In the pan and tilt drives of a rover's camera head, this shaft joins a worm wheel to the part that it turns. Heights are from the housing's outer face. Ball bearings 15 x 32 x 9 mm sit at 4 to 13 mm and 37 to 46 mm. The wheel's hub, bore 15.03 mm, lies between 13 and 31 mm, and drives through a tolerance ring 12 mm wide that slips at 12 Nm. A loose spacer fills 46 to 53 mm. The driven part, bore 15.03 mm, fills 53 to 68 mm, turns without slip and must come off with a key from the end. An angle sensor under the 4 mm level reads a 10 x 3 mm magnet in the shaft's end. A push on the cameras tips the shaft with 17 Nm at the upper bearing. Six a year.

The magnet points to the material. Stainless 303 is hardly magnetic, so the magnet can lie flush in a 10.1 mm pocket in the shaft's end without losing its field to the steel round it. The alloy also turns well.

The shaft is 15.01 mm across for a light press in both inner rings. A 19 mm collar from 31 to 37 mm parts the wheel from the upper bearing. An M5 screw in the top end pulls driven part, spacer and inner ring down against that collar. The shaft stops at 67.5 mm, 0.5 mm short, so that the screw's washer really clamps.

Tipping by 17 Nm gives 51 MPa at the bearing. The tolerance ring lies in a groove 13.5 mm across and 12.2 mm wide, where 12 Nm gives 25 MPa.

A milled seat 3 mm deep takes a 5 x 5 x 12 mm key. Only 2 mm is left between it and the M5 thread. The thinnest place is the lip between the seat and the shaft's top end, 1 mm, and 0.5 mm at the chamfer; the key's torque doesn't pass through it.

The part in build123d (millimetres):

```python
"""Spindle."""

from build123d import *

CH = 0.5  # lead-in chamfer
PITCH = {3: 0.5, 4: 0.7, 5: 0.8, 6: 1, 8: 1.25, 10: 1.5, 12: 1.75, 16: 2}
MAGNET = (10, 3)
MAGNET_SEAT = 10.1
GEAR_H = 46
GEAR_WALL = 4
WHEEL_HUB = (24, 18)
SPINDLE_BEARING, WORM_BEARING, THRUST_BEARING = (15, 32, 9), (5, 16, 5), (10, 22, 6)  # 6002, 625 and 6900
RING_GRIP = (0.01, -0.01, 0.01)
CLUTCH_W = 12
CLUTCH_GROOVE = 13.5
SPINDLE_D, COLLAR_D, SPACER_L, OUTPUT_L, SPINDLE_THREAD = 15, 19, 7, 15, (5, 10)
KEY = (5, 12)
KEY_SEAT = 3
WHEEL_SEAT_Z, OUTPUT_Z = GEAR_WALL + SPINDLE_BEARING[2], GEAR_H + SPACER_L
CLUTCH_Z, KEY_Z = WHEEL_SEAT_Z + WHEEL_HUB[1] / 2, OUTPUT_Z + OUTPUT_L / 2
Z = Vector(0, 0, 1)
BASE = (Align.CENTER, Align.CENTER, Align.MIN)
CUT = Mode.SUBTRACT


def boss(d, length, way, *starts, mode=Mode.ADD):
    """Round bosses that grow from the given points."""
    with Locations(*[Plane(start, z_dir=way) for start in starts]):
        Cylinder(d / 2, length, align=BASE, mode=mode)


def holes(d, depth, way, *mouths):
    boss(d, depth, way, *mouths, mode=CUT)


def tapped(d, depth, way, *mouths):
    """Blind threads, with the tap drill's run-out and point under them."""
    core, drilled = d - PITCH[d], depth + 2 * PITCH[d]
    holes(d, depth, way, *mouths)
    holes(core, drilled, way, *mouths)
    with Locations(*[Plane(Vector(mouth) + way * drilled, z_dir=way) for mouth in mouths]):
        Cone(core / 2, 0, 0.3 * core, align=BASE, mode=CUT)


def about(size):
    return -size / 2, size / 2


def lathe_section(outside, inside=()):
    """Half section of a round piece from its (diameter, z) corners, both lists from the bottom up."""
    inside = inside or [(0, outside[0][1]), (0, outside[-1][1])]
    with BuildSketch(Plane.XZ) as section:
        Polygon(*[(d / 2, z) for d, z in [*outside, *inside[::-1]]], align=None)
    return section.sketch


def chamfered(d, low, high, size=CH):
    """Corners of a plain diameter with a chamfer at each end; a bore takes a negative size."""
    return [(d - 2 * size, low), (d, low + abs(size)), (d, high - abs(size)), (d - 2 * size, high)]


SPINDLE_FIT, TAIL_FIT, THRUST_FIT = (size[0] + grip for size, grip in zip((SPINDLE_BEARING, WORM_BEARING, THRUST_BEARING), RING_GRIP))
COLLAR_Z, SPINDLE_TOP = (WHEEL_SEAT_Z + WHEEL_HUB[1], GEAR_H - SPINDLE_BEARING[2]), OUTPUT_Z + OUTPUT_L - CH
SPINDLE_OUTSIDE = [*chamfered(SPINDLE_FIT, GEAR_WALL, 0)[:2], (SPINDLE_FIT, COLLAR_Z[0]), *chamfered(COLLAR_D, *COLLAR_Z, 0.3), (SPINDLE_FIT, COLLAR_Z[1]), *chamfered(SPINDLE_FIT, 0, SPINDLE_TOP)[2:]]
CLUTCH_ENDS = [CLUTCH_Z + z for z in about(CLUTCH_W + 0.2)]

with BuildPart() as spindle:
    revolve(lathe_section(SPINDLE_OUTSIDE), Axis.Z)
    revolve(lathe_section([(COLLAR_D, z) for z in CLUTCH_ENDS], [(CLUTCH_GROOVE, z) for z in CLUTCH_ENDS]), Axis.Z, mode=CUT)
    with BuildSketch(Plane.YZ.offset(SPINDLE_D / 2 - KEY_SEAT)):
        with Locations((0, KEY_Z)):
            SlotOverall(KEY[1], KEY[0], rotation=90)
    extrude(amount=KEY_SEAT + 1, mode=CUT)
    tapped(*SPINDLE_THREAD, -Z, (0, 0, SPINDLE_TOP))
    holes(MAGNET_SEAT, MAGNET[1], Z, (0, 0, GEAR_WALL))

result = spindle.part
```
